- Stops, brakes and measures the turn of an exoskeleton's upper arm. It is fixed to the shoulder while the arm turns under it.
- Datum: the turning axis; x forward, y sideways.
- Above: a flat aluminium face, 58 along x and 56 along y, with a 39 bore. Behind, a slot at radius 41, 27.6 wide and 10 deep, is cut into it, and there the upper lining travels.
- Through the middle passes a 35 journal with a 3 mm fillet at its foot.
- A stop pin of 8 comes up from below to 0.5 short of that face. It travels at radius 33 in front and must end the turn at ±30°.
- A brake stud of 10 travels at radius 41 behind. It squeezes the part between two linings, 26 across, with 6 kN at friction 0.3.
- A scale tape 5 wide must lie on a round edge of radius 41 in front.
- The payload can turn the arm with up to 114 N·m.
- Ten a year.

Every function is a hole, a slot or an edge, so the part can be a flat plate. It is 5 thick, the width of the tape. If the brake is open, the pin meets its slot's end with 114/0.033 = 3.5 kN on 8 × 4.5 mm, or 96 MPa, again and again. I take 42CrMo4 for that, and for a hard track under the linings.

The laser cuts the outline, the bore and both slots. The bore is 41, which clears the fillet. The front edge has the tape's radius of 41. The rear edge is at 54, where the linings end, and the sides are 64 apart. The stud's slot allows 31° each way, so the pin always stops first.

The brake holds 2 × 0.3 × 6 kN × 41 mm = 148 N·m. Its 3.6 kN act 61 behind two 6 mm dowels, which stand 44 apart, so each takes 5.3 kN with the arm straight ahead, and one takes 5.9 kN at 30°. Two countersunk M5 screws leave the underside flat for the turning arm.

The model, in CadQuery:

```python
"""Index plate. A slot for the brake's stud, one for the stop pin, and a round front edge for the encoder's scale"""

from math import cos, degrees, radians, sin
import cadquery as cq

RANGE = dict(hip=(-15, 95), knee=(0, 110), shoulder=(-20, 90), spread=(0, 40), turn=(-30, 30), elbow=(5, 110))  # any further in, the forearm would lie in the wearer's side
TURN_STOP = 33
TURN_D = 35
TURN_FILLET = 3
INDEX = dict(thick=5, front=41, rear=54, half=32, screws=[(-15, -23), (-15, 23)], dowels=[(20, -22), (20, 22)])  # steel plate under the shoulder's aluminium face
BRAKE = dict(d=32, long=45, stud=10, out=21, thread=15.5, lift=0.4, lining=26, shoe=7, flats=3, port=4.5, nipple=14)
TURN_BRAKE = 41


def polar(radius, angle, centre=(0, 0)):
    return centre[0] + radius * cos(radians(angle)), centre[1] + radius * sin(radians(angle))


def arc_slot(radius, middle, half_angle, pin):
    """A slot a little wider than a stop pin, which ends its swing at half_angle each way."""
    wide = pin + 0.6
    half_angle -= degrees((wide - pin) / 2 / radius)
    start, end = middle - half_angle, middle + half_angle
    inner, outer = radius - wide / 2, radius + wide / 2
    return (
        cq.Workplane("XY")
        .moveTo(*polar(inner, start))
        .threePointArc(polar(inner, middle), polar(inner, end))
        .threePointArc(polar(wide / 2, end + 90, polar(radius, end)), polar(outer, end))
        .threePointArc(polar(outer, middle), polar(outer, start))
        .threePointArc(polar(wide / 2, start - 90, polar(radius, start)), polar(inner, start))
        .close()
    )


def turn_track(wide, middle=180):
    return arc_slot(TURN_BRAKE, middle, RANGE["turn"][1] + 1, wide)


front, rear = ((radius ** 2 - INDEX["half"] ** 2) ** 0.5 for radius in (INDEX["front"], INDEX["rear"]))
result = (
    cq.Workplane("XY")
    .moveTo(front, -INDEX["half"])
    .threePointArc((INDEX["front"], 0), (front, INDEX["half"]))
    .lineTo(-rear, INDEX["half"])
    .threePointArc((-INDEX["rear"], 0), (-rear, -INDEX["half"]))
    .close()
    .extrude(INDEX["thick"])
    .cut(arc_slot(TURN_STOP, 0, RANGE["turn"][1], 8).extrude(INDEX["thick"]))
    .cut(turn_track(BRAKE["stud"]).extrude(INDEX["thick"]))
    .faces(">Z").workplane(origin=(0, 0, 0))
    .hole(TURN_D + 2 * TURN_FILLET)
    .pushPoints(INDEX["dowels"])
    .hole(6)
    .faces("<Z").workplane(origin=(0, 0, 0))
    .pushPoints(INDEX["screws"])
    .cskHole(5.5, 5.5 + 2 * 3.1, 90)
)
```
